In a toy gearbox this gear turns the drive through a right angle, from the motor to the first cross axle, and passes it on. Measure along its axle from the motor's axis, positive toward the toy's right.

- Axle: 2 mm steel, fixed, crossing the motor's axis.
- Input: a 10-tooth pinion, module 0.5, 20 degrees, 6 mm over the tips. It covers 4.4 to 9.7 mm from the axle. Reduction 3:1.
- Output: a 36-tooth wheel of the same module, 12 mm away on the side opposite the motor, from -1.9 to +0.6 mm. Reduction 3:1.
- Case seats at -2.6 and +5.4 mm.
- 2,330 rpm, with peaks of 8 mN m.
- The mesh with the motor must not open under load.
- 100,000 pieces a year, greased once for life.

The two ratios fix 30 crown teeth and a 12-tooth pinion. Both are moulded as one acetal piece, so no joint has to carry torque between them, and the gear runs on the steel axle without a bush.

The crown's disc is 16.6 mm across and 1.5 mm thick, with its face 3.2 mm from the motor's axis. That leaves 0.2 mm over the motor pinion's tips. The crown teeth are 1 mm long, between radii of 7.2 and 8.2 mm, and taper from 1.04 mm at the root to 0.2 mm at the tip, so they also draw from the mould.

Tooth force pushes the crown away from the motor. A short 4.2 mm hub therefore ends at +5.3 mm, only 0.1 mm from its seat. The 2.1 mm bore keeps the radial play to 0.1 mm too.

The 12-tooth pinion runs from the disc to -2.4 mm and covers the whole width of the next wheel. Its tips end 0.9 mm short of the motor's pinion.

The part in build123d (millimetres):

```python
"""Crown gear. The axle is the y axis, positive toward the toy's right; the motor's axis crosses it at y = 6.7, so take 6.7 off each y to measure from there."""

import math
from functools import cache
from build123d import *

def turned(angle, length=1.0, start=(0, 0)):
    """The place that lies length away from start at that angle."""
    return start[0] + length * math.cos(math.radians(angle)), start[1] + length * math.sin(math.radians(angle))


MODULE, PRESSURE_ANGLE, BACKLASH = 0.5, 20, 0.06
PINION_TEETH = 10
CROWN_TEETH = 30
SMALL_TEETH = 12
AXLE_D = 2
GEAR_PLAY = 0.1
MOTOR_Y = 6.7
CROWN_PITCH_Y = MOTOR_Y + MODULE * PINION_TEETH / 2
CROWN_DISC_Y, CROWN_PINION_Y, CROWN_HUB_Y = (CROWN_PITCH_Y + 0.7, 11.4), 4.3, 12
HUB_D = 4.2


def side_plane(y):
    """The side view at y."""
    return Plane.XZ.offset(-y)


def drawn(face, way, length, draft=0.0):
    """A flat face drawn out along way; draft narrows it, and a negative draft widens it."""
    face = face.face() if isinstance(face, Sketch) else face
    face = face if face.normal_at().dot(Vector(way)) > 0 else -face
    return Solid.extrude_taper(face, Vector(way) * length, draft) if draft else Solid.extrude(face, Vector(way) * length)


def across(face, y0, y1, draft=0.0):
    """A side outline drawn from y0 to y1."""
    return drawn(side_plane(y0) * face, (0, math.copysign(1, y1 - y0), 0), abs(y1 - y0), draft)


def polygon(*corners):
    return Face(Wire.make_polygon([Vector(*c) for c in corners]))


def rod(start, way, d, length, draft=0.0):
    plane = Plane(start, z_dir=way)
    if draft:
        return Solid.make_cone(d / 2, d / 2 - length * math.tan(math.radians(draft)), length, plane)
    return Solid.make_cylinder(d / 2, length, plane)


def peg(at, d, y0, y1, draft=0.0):
    """A round feature across the body, d wide at y0."""
    return rod((at[0], y0, at[1]), (0, math.copysign(1, y1 - y0), 0), d, abs(y1 - y0), draft)


def socket(at, d, y0, y1, lead=0.3, draft=0.0):
    """A bore whose mouth at y0 has a lead-in."""
    way = math.copysign(1, y1 - y0)
    return peg(at, d + 2 * lead, y0, y0 + way * lead, 45).fuse(peg(at, d, y0 + way * lead, y1, draft))


def put(*solids):
    for solid in solids:
        add(solid)


def cut(*solids):
    for solid in solids:
        add(solid, mode=Mode.SUBTRACT)


@cache
def gear_outline(teeth):
    """Involute teeth; one points to +x."""
    pitch_r = MODULE * teeth / 2
    base, tip, root = pitch_r * turned(PRESSURE_ANGLE)[0], pitch_r + MODULE, pitch_r - 1.3 * MODULE
    involute = lambda r: math.tan(a := math.acos(min(base / r, 1))) - a
    half = lambda r: math.degrees((math.pi * MODULE / 2 - BACKLASH) / (2 * pitch_r) + involute(pitch_r) - involute(r))
    foot, edges = max(base, root), []
    for k in range(teeth):
        at = 360 * k / teeth
        for hand in (-1, 1):
            edges.append(Edge.make_three_point_arc(*(turned(at + hand * half(r), r) for r in (foot, pitch_r, tip))))
            if root < foot:
                edges.append(Edge.make_line(turned(at + hand * half(foot), root), turned(at + hand * half(foot), foot)))
        edges.append(Edge.make_line(turned(at - half(tip), tip), turned(at + half(tip), tip)))
        edges.append(Edge.make_line(turned(at + half(foot), root), turned(at + 360 / teeth - half(foot), root)))
    return Face(Wire.combine(edges)[0])


AXIS = (0, 0)

radius, rise = MODULE * CROWN_TEETH / 2, CROWN_DISC_Y[0] - CROWN_PITCH_Y + MODULE
tooth = polygon((-0.52, 0), (0.52, 0), (0.1, -rise), (-0.1, -rise))
with BuildPart() as gear:
    put(peg(AXIS, 2 * radius + 1.6, *CROWN_DISC_Y), peg(AXIS, HUB_D, CROWN_DISC_Y[1], CROWN_HUB_Y))
    put(across(gear_outline(SMALL_TEETH), CROWN_PINION_Y, CROWN_DISC_Y[0]))
    tooth = drawn(Plane((radius - 0.3, CROWN_DISC_Y[0], 0), x_dir=(0, 0, -1), z_dir=(1, 0, 0)) * tooth, (1, 0, 0), 1)
    add([tooth.rotate(Axis.Y, 360 * k / CROWN_TEETH) for k in range(CROWN_TEETH)])
    cut(socket(AXIS, AXLE_D + GEAR_PLAY, CROWN_PINION_Y, CROWN_HUB_Y))

result = gear.part
```
